Design a screen for the coolant tank of a surface grinder. It has to keep chips wider than 2 mm from the pump while 100 l/min flow through it.

It stands on the tank's floor between two upright guides. Their slots face each other, are 4 mm wide and 8 mm deep, and have their floors 124 mm apart. The guides are 201 mm high. The tank's lid lies 222 mm above the floor, and the coolant is about 195 mm deep with the pump at rest. While the pump runs, 35 l are under way and the depth is about 133 mm.

Once a week somebody takes off the lid, pulls the screen straight up with one hand, scrapes the swarf off and puts it back. The coolant is water-based and full of grit. When clogged, the screen has to stand a push of about 24 N. We need six a year.

The screen is one piece of 2 mm stainless steel 304, laser-cut and folded once. Paint would soon be scraped off by the cleaning and by the guides, and this steel needs none.

It is 122 mm wide, which leaves 1 mm at each edge in the guides, and 218 mm high, 4 mm below the lid.

Forty-two upright slots, 2 mm wide and 80 mm long, stand in two rows at a pitch of 5 mm. They cover 102 mm of the width, and the guides leave 108 mm open, so none is hidden. A strip of 6 mm between the rows ties the 3 mm bars together. The slots have about 6,700 mm² of open area. While the pump runs, about 4,900 mm² of it lie under the coolant, so 100 l/min pass at 0.34 m/s.

The top edge is folded square into a deburred lip 20 mm wide for the fingers, with its top at 218 mm. Its underside is 15 mm above the guides and 21 mm above the surface of a full tank. It points away from the incoming coolant, which keeps the fingers out of the swarf; turned round, the screen works as well.

A finger slot of 70 by 20 mm near the top would save the fold. But its lower edge would be at 188 mm, 7 mm below the surface of a full tank, and a clogged screen dams the coolant up to it while the pump runs. Coolant would then pass there unscreened and take chips wider than 2 mm to the pump. A higher slot would leave too little steel above it to pull on.

The lip cures the full tank, but not a clogged screen. The guides and the tank's baffle, which carries one of them, end at 201 mm. Coolant dammed higher than that runs over the baffle and takes chips to the pump past any screen. Whether this one stays open enough for a week is not yet known. In the first weeks somebody must look under the lid before each cleaning, with the pump running. If the coolant before the screen stands near 201 mm, the screen does not last the week and must be scraped sooner.

CAD program (FreeCAD, mm):

```python
"""Tank screen. Lifts out of its guides by its folded lip."""

import FreeCAD as App
import Part
from FreeCAD import Vector

BACK = Vector(0, 1, 0)
UP = Vector(0, 0, 1)
TANK_HEIGHT = 226
TANK_SHEET = 4
BAFFLE_X = -130
SCREEN_SHEET = 2
SCREEN_GUIDE = (8, 10, 2)
SCREEN_LIP = 20  # over the sheet; deburred for the fingers


def oval(length, width):
    """A slot cutter along X, centred on the origin and reaching through the sheet."""
    r, y = width / 2, -SCREEN_SHEET
    s = length / 2 - r
    a, b = Vector(-s, y, -r), Vector(s, y, -r)
    c, d = Vector(s, y, r), Vector(-s, y, r)
    wire = Part.Wire([
        Part.LineSegment(a, b).toShape(),
        Part.Arc(b, Vector(length / 2, y, 0), c).toShape(),
        Part.LineSegment(c, d).toShape(),
        Part.Arc(d, Vector(-length / 2, y, 0), a).toShape(),
    ])
    return Part.Face(wire).extrude(BACK * (2 * SCREEN_SHEET))


def lipped_sheet(half, height):
    """The sheet with its top edge folded square to the front, away from the incoming coolant."""
    t, tip = SCREEN_SHEET, SCREEN_SHEET / 2 - SCREEN_LIP
    bend = Vector(-half, -1.5 * t, height - 2 * t)  # its centre; the inside radius is one thickness
    diagonal = (BACK + UP) * 0.5 ** 0.5
    a, b = Vector(-half, t / 2, 0), bend + BACK * (2 * t)
    c, d = bend + UP * (2 * t), Vector(-half, tip, height)
    e, f = Vector(-half, tip, height - t), bend + UP * t
    g, h = bend + BACK * t, Vector(-half, -t / 2, 0)
    wire = Part.Wire([
        Part.LineSegment(a, b).toShape(),
        Part.Arc(b, bend + diagonal * (2 * t), c).toShape(),
        Part.LineSegment(c, d).toShape(),
        Part.LineSegment(d, e).toShape(),
        Part.LineSegment(e, f).toShape(),
        Part.Arc(f, bend + diagonal * t, g).toShape(),
        Part.LineSegment(g, h).toShape(),
        Part.LineSegment(h, a).toShape(),
    ])
    return Part.Face(wire).extrude(Vector(2 * half, 0, 0))


half, height = -(BAFFLE_X + TANK_SHEET / 2) / 2 - SCREEN_GUIDE[2] - 1, TANK_HEIGHT - 2 * TANK_SHEET
part = lipped_sheet(half, height)
corners = [e for e in part.Edges if abs(e.Length - SCREEN_SHEET) < 1e-6]
part = part.makeFillet(3, corners)

slot = oval(80, 2).rotated(Vector(0, 0, 0), BACK, 90)
cutters = [slot.translated(Vector(x, 0, z)) for x in range(-50, 51, 5) for z in (50, 136)]

result = part.cut(cutters)
Part.show(result)
```
